- A pair of these forms one axis of a cardan joint: each links a steel centre block to one ear of a fork and lets the fork swing.
- Datum: the block's end face, on the pin's axis.
- Block: a blind hole, 10 mm in diameter and 10.5 mm deep.
- Fork ear: a dry-running flanged bush with a 12 mm bore, from 0.05 to 7.05 mm outside the datum. The ear's outside is a cylinder of 58 mm round the fork's own axis, square to the pin: it is at 8.05 mm on the pin's axis but at 7.5 mm where it passes the pin's rim, 5.5 mm to the side. Nothing may stand out beyond it.
- The pin goes in last, from outside through the bush, and has to come out again for repair.
- Load square to the axis: 2.3 kN in work, 6.3 kN peak, while swinging.
- 240 a year, in open air.

A dry bush wants a hard, smooth journal, while the pin must stay tough under shock. Case-hardened 16MnCr5 would be harder, but in open air this bare steel rusts, and a rusty journal wears out the dry bush. So the pin is stainless 420, ground from tempered bar without case-hardening; with a yield point of about 600 MPa it bears the peak below as well.

It has two diameters. The inner 9.5 mm measures 10.02 mm and is pressed into the block. The outer 7.4 mm measures 11.96 mm and runs in the bush with 0.04 mm of play. At 8 mm its rim would stand out of the round ear by 0.5 mm; at 7.4 mm it stays 0.1 mm inside, and the block can shift by only 0.05 mm before it meets the bush's flange. The bush ends at 7.05 mm, and only its last 0.15 mm lies over the pin's chamfer. Because the pressed end is the thinner one, it passes through the bush untouched.

An M5 thread in the outer end takes a puller, the only way to get the pin out of a blind hole. The press has to suit it: 0.04 mm would give about 300 MPa in the hole, and on 283 mm² with a friction of 0.12 that grips with 10 kN, while an M5 screw of class 8.8 bears 8.2 kN. So the press is 0.02 mm, which halves the grip to 5 kN; heat loosens the retaining compound before the pull. The thread's drill reaches 2 mm past the step, so the weakest section is a ring of 10.02 by 4.2 mm. At peak, 6,300 N × 3.6 mm gives about 237 MPa there, which the tempered steel bears.

The part in FreeCAD (millimetres):

```python
"""Cross pin, of stainless steel 420, ground from tempered bar."""

import FreeCAD as App
import Part
from FreeCAD import Vector

PITCH = {3: 0.5, 4: 0.7, 5: 0.8, 6: 1, 8: 1.25, 10: 1.5, 24: 3}  # ISO coarse threads
CORE = {3: 2.5, 4: 3.3, 5: 4.2, 6: 5, 8: 6.8, 10: 8.5, 24: 21}  # tap drills
LEAD_IN = 0.5
CROSS_HOLE = 10
CROSS_PIN_D, CROSS_PIN_FIT, CROSS_PIN_L, CROSS_PIN_PRESS, CROSS_PIN_SUNK = 12, 0.04, 7.4, 0.02, 9.5  # ends inside the round ear; pressed in with retaining compound, lightly enough for the puller
PULLER, PULLER_L = 5, 7  # a thread to draw a cross pin


def tapped(shape, mouth, d, depth):
    """A blind thread; the tap drill goes three pitches further."""
    down = Vector(0, 0, -1)
    shape = shape.cut(Part.makeCylinder(d / 2, depth, mouth, down))
    return shape.cut(Part.makeCylinder(CORE[d] / 2, depth + 3 * PITCH[d], mouth, down))


seat, journal = (CROSS_HOLE + CROSS_PIN_PRESS) / 2, (CROSS_PIN_D - CROSS_PIN_FIT) / 2
pin = Part.makeCylinder(seat, CROSS_PIN_SUNK, Vector(0, 0, -CROSS_PIN_SUNK))
pin = pin.fuse(Part.makeCylinder(journal, CROSS_PIN_L)).removeSplitter()
ends = [e for e in pin.Edges
        if abs(e.CenterOfMass.z + CROSS_PIN_SUNK) < 1e-4 or abs(e.CenterOfMass.z - CROSS_PIN_L) < 1e-4]
pin = pin.makeChamfer(LEAD_IN, ends)
pin = tapped(pin, Vector(0, 0, CROSS_PIN_L), PULLER, PULLER_L)

result = pin
Part.show(result)
```
